- Horizontal member of a shower door frame. The same piece serves at the bottom, on the tray, and turned over at the top.
- Datums: tray face, frame middle plane, mid-length.
- Fits between two uprights 788 mm apart and 17 mm deep. Two 4 mm tapping screws enter each end on the middle plane, 8 and 26 mm above the tray.
- A pivot base sits 43 mm above the tray, 314 mm from mid-length. It has a round socket 10.8 mm in diameter reaching 7 mm down, and two ST2.9 screws at 24 mm centres.
- A soft wiper on the door rides over the top edge and rests against the shower side, 1 to 5 mm below the top.
- Load through the pivot base: 405 N down and 110 N sideways.
- Wet and soapy. 40,000 a year.

Everything here except the pivot holes is constant along the length, so the rail is an extrusion in 6063 aluminium, sawn to 788 mm, drilled and anodised. It is a hollow box 43 mm high and 16 mm deep, with 1.5 mm walls that carry the pivot load down to the tray.

The top wall is 3 mm thick. The ST2.9 screws have a 1.1 mm pitch and cut nearly three turns in it; a 1.5 mm wall would give them little more than one. An 11 mm hole clears the socket.

Two screw ports of 3.2 mm bore run the full length, so the end screws need no brackets or tapping. A 1.6 mm slit opens each port into the cavity, which spares the die a separate closed hole. A stem and a cross web tie the ports to the walls. The outer corners have a 1.6 mm radius, over which the wiper can ride.

The part in CadQuery (millimetres):

```python
"""Rail. z = 0 is the face on the tray; turned over, it is the top rail."""

import cadquery as cq

OPENING = 788  # between the uprights
RAIL_H, RAIL_D, RAIL_BOW, RAIL_R = 43, 16, 0.5, 1.6
RAIL_T, RAIL_DECK = 1.5, 3  # wall, and the thicker wall under the pivot
PORT_Z, PORT_D, PORT_SLIT = (8, 26), 3.2, 1.6  # screw ports
AXIS_X = OPENING / 2 - 80
SOCKET_HOLE = 11
BASE_PITCH = 24
BASE_PILOT = 2.3

side = RAIL_D / 2 - RAIL_BOW
end = cq.Plane.named("YZ", origin=(-OPENING / 2, 0, 0))


def section():
    return (
        cq.Workplane(end)
        .moveTo(-side, 0)
        .lineTo(side, 0)
        .threePointArc((RAIL_D / 2, RAIL_H / 2), (side, RAIL_H))
        .lineTo(-side, RAIL_H)
        .threePointArc((-RAIL_D / 2, RAIL_H / 2), (-side, 0))
        .close()
    )


walls = (
    cq.Workplane(end)
    .moveTo(0, RAIL_H)
    .rect(RAIL_D, 2 * RAIL_DECK)
    .moveTo(0, PORT_Z[1])  # cross web
    .rect(RAIL_D, RAIL_T)
    .moveTo(0, 0)  # stem
    .rect(RAIL_T, 2 * PORT_Z[0])
    .extrude(OPENING)
)
cavity = (
    section()
    .offset2D(-RAIL_T)
    .extrude(OPENING)
    .edges("|X")
    .fillet(RAIL_R - RAIL_T)
    .cut(walls)
)

ports = cq.Workplane(end).pushPoints([(0, z) for z in PORT_Z])
bosses = ports.circle(PORT_D / 2 + RAIL_T).extrude(OPENING)
bores = ports.circle(PORT_D / 2).extrude(OPENING)
slits = (
    cq.Workplane(end)
    .pushPoints([(0, z + PORT_D / 2) for z in PORT_Z])
    .rect(PORT_SLIT, PORT_D)
    .extrude(OPENING)
)

holes = (
    cq.Workplane("XY", origin=(AXIS_X, 0, RAIL_H))
    .circle(SOCKET_HOLE / 2)
    .rarray(BASE_PITCH, 1, 2, 1)
    .circle(BASE_PILOT / 2)
    .extrude(-RAIL_DECK)
)

result = (
    section()
    .extrude(OPENING)
    .edges("|X")
    .fillet(RAIL_R)
    .cut(cavity)
    .union(bosses)
    .cut(bores)
    .cut(slits)
    .cut(holes)
)
```
